Please design the removable outer wall of a seabed crawler's right drive, flooded with sea water and silt. Five a year.

From the sprocket axis (x aft, z up; y from the crawler's middle), the housing starts at x -186, is 74 high and ends round. Its 8 mm posts, at x -125.5 and -24, z ±29, end at y 140.6. The hub turns at y 144.

Hold a 28 x 8 bearing from y 130 (200 N), an 18 x 3 seal from y 139 on the 12 mm shaft, and 6 mm gear pins at x -111, -76 and -41 (120 N). The pins end at y 107, 121 and 135, their gears at 97, 111 and 129.

The cover screws on at x -1 and -77, y 138, above and below. Sand entering its 6 mm top slot (x -138, y 103 to 121) must leave below without reaching the gears. Its front corner is bevelled by 23. There the floor enters, z -22 to -16, between housing jaws reaching z -26 and -8, y 132.

The plate must hold three pins and a bearing in line, yet come off easily. I print it in PETG with the outer face on the bed, then bore and ream the seats, since printed holes aren't true enough.

A 2.4 mm skin carries an 11 mm deep rim, with a rib across at each pin. The bearing seat is 28.02 mm wide and 8.3 mm deep; the 0.3 mm to spare stops the plate's screws from loading the balls. The pins slide into 6.1 mm sockets, in bosses that end 0.3 mm from the gears. Outside the seal the hole narrows to 13 mm, to keep stones off the lip.

Sand falls through a chute with 1.2 mm walls, printed in one with the plate. Its mouth is 12 mm wide, to catch what falls through the 6 mm slot, and it narrows to 6 mm below. Countersunk screws into the posts leave the outer face clear of the hub.

The part in CadQuery (millimetres):

```python
"""Housing plate right."""

import math
import cadquery as cq

SIDES = (-1, 1)
SCREW_D = 3
PILOT = 2.4
CLEAR = 3.4
SUNK_D = 6
SUNK = 12
PLAY, SLIP = 0.3, 0.1  # room between printed faces, and round a pin in a reamed hole
SEAT_SLIP = 0.02  # H7: the output bearings' outer rings slide into their seats by hand
SKIN = 2.4
FLOOR_Z = -16
FLOOR_T = 6
UNDER = FLOOR_Z - FLOOR_T
HOUSING_R = 37
HOUSING_FRONT = -186
HOUSING_IN = 58
HOUSING_OUT = 143
RIM = 3
JAW_L, JAW_UNDER, JAW_OVER, BEVEL, PLATE_IN, WALL_GAP = 23, 4, 8, 23, 132, 0.2
COVER_T = 2.7
FLOOD_SLOT = (-138, 112)
SLOT_W = 6
CHUTE_Y, CHUTE_MOUTH, CHUTE_WALL = 96, 12, 1.2
MODULE = 1.25
PINION_Z = 17
WHEEL_Z = 39
LAST_MODULE = 2
LAST_PINION_Z = 12
OUTPUT_Z = 29
WHEEL_FACE = 12
OUTPUT_FACE = 18
PINION_FACE = 15
FIRST_WHEEL_Y = 70
STAGE_STEP = 14
CENTRES, LAST_CENTRES = MODULE * (PINION_Z + WHEEL_Z) / 2, LAST_MODULE * (LAST_PINION_Z + OUTPUT_Z) / 2
MOTOR_X = -3 * CENTRES - LAST_CENTRES
GEAR_L, LAST_GEAR_L = WHEEL_FACE + PINION_FACE, WHEEL_FACE + 1 + OUTPUT_FACE
GEARS = [(MOTOR_X + (k + 1) * CENTRES, FIRST_WHEEL_Y + k * STAGE_STEP, length) for k, length in enumerate((GEAR_L, GEAR_L, LAST_GEAR_L))]
PIN_D = 6
PIN_L = 45
PIN_SEAT = 8
BOSS_R = 7
END_PLAY = 0.6
PIN_REACH = PIN_L - PIN_SEAT + 1  # from a gear's inner face to the floor of its pin's socket in the outer plate
OUT_BEARING = (12, 28, 8)
BEARING_Y = (60, 130)
BEARING_BOSS_R = 19
SHAFT_SEAL = (12, 18, 3)
SHAFT_SEAL_Y = 139
SHAFT_D = 12
POSTS = [(x, s * z) for x, z in ((-125.5, 29), (-24, 29)) for s in SIDES]
COVER_SCREW_XY = [(-1, 138), (-77, 138)]
COVER_R = HOUSING_R + COVER_T


def side(y):
    """The plane of a side view at y. Its normal points inwards, so negative extrusions go out."""
    return cq.Workplane("XZ", origin=(0, y, 0))


def span(x0, x1, y0, y1, z0, z1):
    return cq.Workplane().box(x1 - x0, y1 - y0, z1 - z0, centered=False).translate((x0, y0, z0))


def turned(x, *points):
    """A body turned about the line along y at x, from points (radius, y)."""
    return cq.Workplane("XY", origin=(x, 0, 0)).polyline(points).close().revolve(360, (0, 0, 0), (0, 1, 0))


def round_ended(y, front, r, depth):
    """The side view of housing, cover and plate: square in front, round about the sprocket's axis."""
    return (
        side(y)
        .moveTo(0, r)
        .lineTo(front, r)
        .lineTo(front, -r)
        .lineTo(0, -r)
        .threePointArc((r, 0), (0, r))
        .close()
        .extrude(-depth)
    )


def jaws(y0, y1, gap=0):
    """The block whose slot takes the floor."""
    return span(HOUSING_FRONT, HOUSING_FRONT + JAW_L + RIM, y0, y1, UNDER - JAW_UNDER - gap, FLOOR_Z + JAW_OVER + gap)


def wall_rim():
    """The rim of a side wall, with its ribs, its bearing boss and the lugs for the cover's screws."""
    depth = HOUSING_OUT - PLATE_IN
    lugs = [(x, s * (HOUSING_R - 6)) for x, _ in COVER_SCREW_XY for s in SIDES]
    return (
        round_ended(PLATE_IN, HOUSING_FRONT, HOUSING_R, depth)
        .cut(round_ended(PLATE_IN, HOUSING_FRONT + RIM, HOUSING_R - RIM, depth))
        .union(jaws(PLATE_IN, HOUSING_OUT))
        .union(side(PLATE_IN).circle(BEARING_BOSS_R).extrude(-depth))
        .union(span(GEARS[0][0], HOUSING_R - 1, PLATE_IN, HOUSING_OUT, -RIM / 2, RIM / 2))
        .union(side(PLATE_IN).pushPoints([(x, 0) for x, _, _ in GEARS]).rect(RIM, 2 * HOUSING_R).extrude(-depth))
        .union(side(PLATE_IN).pushPoints(lugs).rect(8, 12).extrude(-depth))
    )


def floor_slot():
    return (
        side(HOUSING_IN)
        .polyline([
            (HOUSING_FRONT, UNDER - PLAY - 0.8),
            (HOUSING_FRONT + 0.8, UNDER - PLAY),
            (HOUSING_FRONT + JAW_L, UNDER - PLAY),
            (HOUSING_FRONT + JAW_L, FLOOR_Z),
            (HOUSING_FRONT + 0.8, FLOOR_Z),
            (HOUSING_FRONT, FLOOR_Z + 0.8),
        ])
        .close()
        .extrude(-HOUSING_OUT)
    )


def chute(wall=0):
    """A shaft from the cover's upper slot to its lower one. Sand that the track drops falls through it, walled off from the gears"""
    x, back, ridge = FLOOD_SLOT[0], HOUSING_OUT - SKIN + wall, CHUTE_Y - wall
    ends = []
    for s, width in zip(SIDES, (SLOT_W, CHUTE_MOUTH)):
        z = s * (HOUSING_R - WALL_GAP)
        half = [(width / 2 + wall, back), (width / 2 + wall, ridge + (width + wall) / 2), (0.5 + wall / 2, ridge)]
        points = [(x + dx, y, z) for dx, y in half] + [(x - dx, y, z) for dx, y in half[::-1]]
        ends.append(cq.Wire.makePolygon([cq.Vector(*p) for p in points], close=True))
    return cq.Workplane(obj=cq.Solid.makeLoft(ends, True))


def make_housing_plate_right():
    inside = HOUSING_OUT - SKIN
    plate = round_ended(inside, HOUSING_FRONT, HOUSING_R, SKIN)
    plate = plate.union(chute(CHUTE_WALL)).cut(chute())

    # the wall behind the bevel of the outer front corner
    wall = RIM * math.sqrt(2)
    plate = plate.union(
        cq.Workplane("XY")
        .polyline([
            (HOUSING_FRONT, HOUSING_OUT),
            (HOUSING_FRONT, HOUSING_OUT - BEVEL),
            (HOUSING_FRONT + wall, HOUSING_OUT - BEVEL),
            (HOUSING_FRONT + BEVEL + wall, HOUSING_OUT),
        ])
        .close()
        .extrude(HOUSING_R, both=True)
    )
    plate = plate.cut(jaws(PLATE_IN - BEVEL, PLATE_IN, WALL_GAP))
    plate = plate.union(wall_rim())

    for z, way in ((FLOOR_Z + JAW_OVER, 1), (UNDER - JAW_UNDER, -1)):  # the jaws stand out of the bevel
        plate = plate.cut(
            cq.Workplane("XY", origin=(0, 0, z))
            .polyline([
                (HOUSING_FRONT, HOUSING_OUT),
                (HOUSING_FRONT, HOUSING_OUT - BEVEL),
                (HOUSING_FRONT + BEVEL, HOUSING_OUT),
            ])
            .close()
            .extrude(way * 2 * HOUSING_R)
        )

    seat = BEARING_Y[1]
    plate = plate.union(side(seat).circle(BEARING_BOSS_R).extrude(seat - PLATE_IN))

    for x, y, length in GEARS:  # bosses for the gear pins
        end = y + length + END_PLAY / 2
        plate = plate.union(turned(x, (0, end), (BOSS_R - 1, end), (BOSS_R + 1.5, inside), (0, inside)))
        mouth_r, pin_r = PIN_D / 2 + 0.5, (PIN_D + SLIP) / 2
        plate = plate.cut(turned(
            x,
            (0, end),
            (mouth_r, end),
            (pin_r, end + mouth_r - pin_r),
            (pin_r, y + PIN_REACH),
            (0, y + PIN_REACH),
        ))

    plate = plate.cut(floor_slot())

    mouth_r, ring_r = OUT_BEARING[1] / 2 + 0.5, (OUT_BEARING[1] + SEAT_SLIP) / 2
    shoulder_r, seal_r, shaft_r = (OUT_BEARING[1] - 5) / 2, SHAFT_SEAL[1] / 2, (SHAFT_D + 1) / 2
    ring_end = seat + OUT_BEARING[2] + PLAY  # end play, so that the plate's screws do not load the balls
    seal_end = SHAFT_SEAL_Y + SHAFT_SEAL[2]
    plate = plate.cut(turned(
        0,
        (0, seat),
        (mouth_r, seat),
        (ring_r, seat + mouth_r - ring_r),
        (ring_r, ring_end),
        (shoulder_r, ring_end),
        (shoulder_r, SHAFT_SEAL_Y),
        (seal_r, SHAFT_SEAL_Y),
        (seal_r, seal_end),
        (shaft_r, seal_end),  # with the hub's flange, it keeps stones off the seal's lip
        (shaft_r, HOUSING_OUT),
        (0, HOUSING_OUT),
    ))

    plate = (
        plate.copyWorkplane(cq.Workplane("ZX", origin=(0, HOUSING_OUT, 0)))
        .pushPoints([(z, x) for x, z in POSTS])
        .cskHole(CLEAR, SUNK_D, 90, depth=SKIN)
    )
    for s in SIDES:
        plate = plate.cut(
            cq.Workplane("XY", origin=(0, 0, s * COVER_R))
            .pushPoints(COVER_SCREW_XY)
            .circle(PILOT / 2)
            .extrude(-s * (SUNK + 1))
        )
    return plate


result = make_housing_plate_right()
```
